Design the moving jaw of a quick-release dovetail that holds a dispensing valve.

- Datum: valve axis (x right, y back); heights from the jaw's screw.
- It grips the right flank of a 60° dovetail, 29 wide to its sharp corners at y 37.5 (cut flat by 0.4 a side, which leaves 28.2) and 5 deep, extending at least 17 above and below the screw.
- It sits in a plate's notch: side wall at x 11, 35 tall, y 37.5 to 47.5. The robot's face closes the back.
- M4 screw along x at y 43, tightened to 1.5 N·m (1.9 kN).
- Two 4 mm pins from the plate at y 43, heights ±13.7, reaching x 20.
- Two opening springs, 3.6 diameter, 14.5 free, at y 43, heights ±7; their plate pockets are 4 deep.
- The valve is lifted with 95 N; friction alone holds it.
- It must let go by itself when the screw is slackened; the valve is then lifted out upwards.
- 600 a year.

Friction must beat 95 N, and the screw stands behind the flank, so the jaw works as a lever. A 0.6 mm wide heel bears on the notch wall at y 46.3, 3.3 mm behind the screw. The flank's middle is 11.1 mm from the heel, so 1.9 kN × 3.3 / 11.1 gives 0.56 kN. Two flanks at a friction of 0.15 hold about 170 N.

It is milled from 6061 block, 8 mm thick and 9 mm over the heel. At the screw's cross-section, 0.56 kN × 7.8 mm on about 12 × 8 mm of metal between the holes gives about 34 MPa.

The gripping edge is cut away for 15.5 mm in the middle. The two claws left near the ends resist tilting of the valve.

Each pin hole is 4.1 mm for only 3 mm of its length, and 4.5 mm beyond. The jaw can therefore rock about 2° and settle on the flank, while the pins guide it and hold it against the flank's forward push. Spring pockets 4 mm deep keep the springs in line.

CAD program (CadQuery, mm):

```python
"""Clamp jaw. Origin level with its screw."""

import math
import cadquery as cq

GUIDE_PLAY = 0.1  # drilled holes that slide on a pair of stock dowels
LEAD_IN = 0.3  # chamfer on pilots and seats
CLEAR = {2: 2.4, 2.5: 2.9, 3: 3.4, 4: 4.5}
DOVETAIL_W = 29
DOVETAIL_ANGLE = 60
LIP_LAND = 0.5
PLATE_FRONT = 37.5
JAW_H = 33.6
JAW_IN = 12
JAW_OUT = 20
JAW_FRONT = 33
JAW_BACK = 46.6
JAW_CHAMFER = 0.8
JAW_LIP, JAW_NOTCH, JAW_AXIS_Y, JAW_PIN_D, JAW_PIN_Z = PLATE_FRONT + 0.2, 15.5, 43, 4, 13.7
NOTCH_X = 11
HEEL_W, HEEL_L = 0.6, 30  # bears on the plate behind the screw, so that the pins are spared the jaw's tilting
JAW_LAND, JAW_RELIEF_D = 3, 4.5  # only a short land rides on each pin: the jaw rocks 2 degrees on its heel, and its claws take up 0.4
SPRING_Z = 7
SPRING_POCKET = 4
SPRING_SINK = 4


def flank_x(y):
    """Half the dovetail's width at that depth."""
    return DOVETAIL_W / 2 - (PLATE_FRONT - y) / math.tan(math.radians(DOVETAIL_ANGLE))


def jaw_plan():
    nose = flank_x(JAW_FRONT + LIP_LAND)
    return [
        (nose, JAW_FRONT),
        (JAW_OUT - JAW_CHAMFER, JAW_FRONT),
        (JAW_OUT, JAW_FRONT + JAW_CHAMFER),
        (JAW_OUT, JAW_BACK),
        (JAW_IN, JAW_BACK),
        (JAW_IN, JAW_LIP),
        (flank_x(JAW_LIP), JAW_LIP),
        (nose, JAW_FRONT + LIP_LAND),
    ]


heel = cq.Workplane(origin=(NOTCH_X, JAW_BACK - HEEL_W, 0)).box(
    JAW_IN - NOTCH_X, HEEL_W, HEEL_L, centered=(False, False, True)
)
notch = cq.Workplane(origin=(0, JAW_LIP - JAW_OUT, 0)).box(
    3 * JAW_OUT, JAW_OUT, JAW_NOTCH, centered=(True, False, True)
)
pins = [(s * JAW_PIN_Z, 0) for s in (-1, 1)]
springs = [(s * SPRING_Z, 0) for s in (-1, 1)]

jaw = (
    cq.Workplane("XY")
    .polyline(jaw_plan())
    .close()
    .extrude(JAW_H / 2, both=True)
    .union(heel)
    .cut(notch)
    .copyWorkplane(cq.Workplane("ZY", origin=(JAW_IN, JAW_AXIS_Y, 0)))
    .pushPoints(pins)
    .hole(JAW_PIN_D + GUIDE_PLAY)
    .pushPoints(pins)
    .cskHole(JAW_RELIEF_D, JAW_RELIEF_D + 2 * LEAD_IN, 90, depth=JAW_OUT - JAW_IN - JAW_LAND)
    .pushPoints(springs)
    .hole(SPRING_POCKET, SPRING_SINK)
    .pushPoints([(0, 0)])
    .hole(CLEAR[4])
)

result = jaw
```
